This part closes one unit of a 19-inch rack (482.6 x 43.65 mm to IEC 60297-3-100, M6 screws at 465.1 x 31.75 mm) and carries five plastic cable rings on its front, at 0, ±100 and ±200 mm from its centre and at half height. Each ring has an 8 mm boss with two opposite lugs, 21 mm across and 5 mm wide, which enters with the lugs level and turns 90 degrees to grip 2.5 to 2.8 mm of total thickness, finish included; a sprung tooth 4.6 mm wide and 1.6 mm long then drops in 16.5 mm below the boss's centre. The part must work either way up, indoors, and survive a 20 N pull straight out on the middle ring; 30,000 are needed a year.

The rings' grip nearly settles the thickness: 2.5 mm sheet with 60 to 80 µm of powder on each face comes to about 2.64 mm, the middle of the range. Strength agrees. With the ears free to tilt, 20 N at mid-span gives 2,330 N·mm; the section through the middle ring's holes keeps 25.25 mm of height, so the stress is 88 MPa, which DC01 steel bears without a fold.

Each ring gets an 8.4 mm hole crossed by a level slot of 21.8 x 5.8 mm, which leaves 0.4 mm round the lugs before coating. A 5 mm hole takes the tooth, and its twin above centre lets the plate go in either way up. Rack slots of 11.5 x 7 mm pass M6 with play for the posts.

Nineteen openings in a flat blank suit a progressive die at this volume. The outline's corners have a 1.25 mm radius, since a blanking punch has no sharp ones.

The model, in CadQuery:

```python
"""Plate."""

import cadquery as cq

PLATE_W, PLATE_H = 482.6, 43.65
PLATE_T = 2.5
PLATE_R = PLATE_T / 2  # a blanking punch has no sharp corners
RACK_X, RACK_Z = 465.1, 31.75
RACK_SLOT = (11.5, 7)  # for M6
CLIPS, CLIP_PITCH = 5, 100
KEY_D, KEY_SLOT = 8.4, (21.8, 5.8)  # keyhole for a clip's foot
LOCK_D, LOCK_Z = 5, 16.5  # the lower hole takes the pawl, the upper lets the plate fit either way up

result = (
    cq.Workplane("XZ")
    .rect(PLATE_W, PLATE_H)
    .extrude(-PLATE_T)
    .edges("|Y")
    .fillet(PLATE_R)
    .rarray(RACK_X, RACK_Z, 2, 2)
    .slot2D(*RACK_SLOT)
    .cutBlind(-PLATE_T)
    .rarray(CLIP_PITCH, 1, CLIPS, 1)
    .circle(KEY_D / 2)
    .cutBlind(-PLATE_T)
    .rarray(CLIP_PITCH, 1, CLIPS, 1)
    .slot2D(*KEY_SLOT)
    .cutBlind(-PLATE_T)
    .rarray(CLIP_PITCH, 2 * LOCK_Z, CLIPS, 2)
    .circle(LOCK_D / 2)
    .cutBlind(-PLATE_T)
)
```
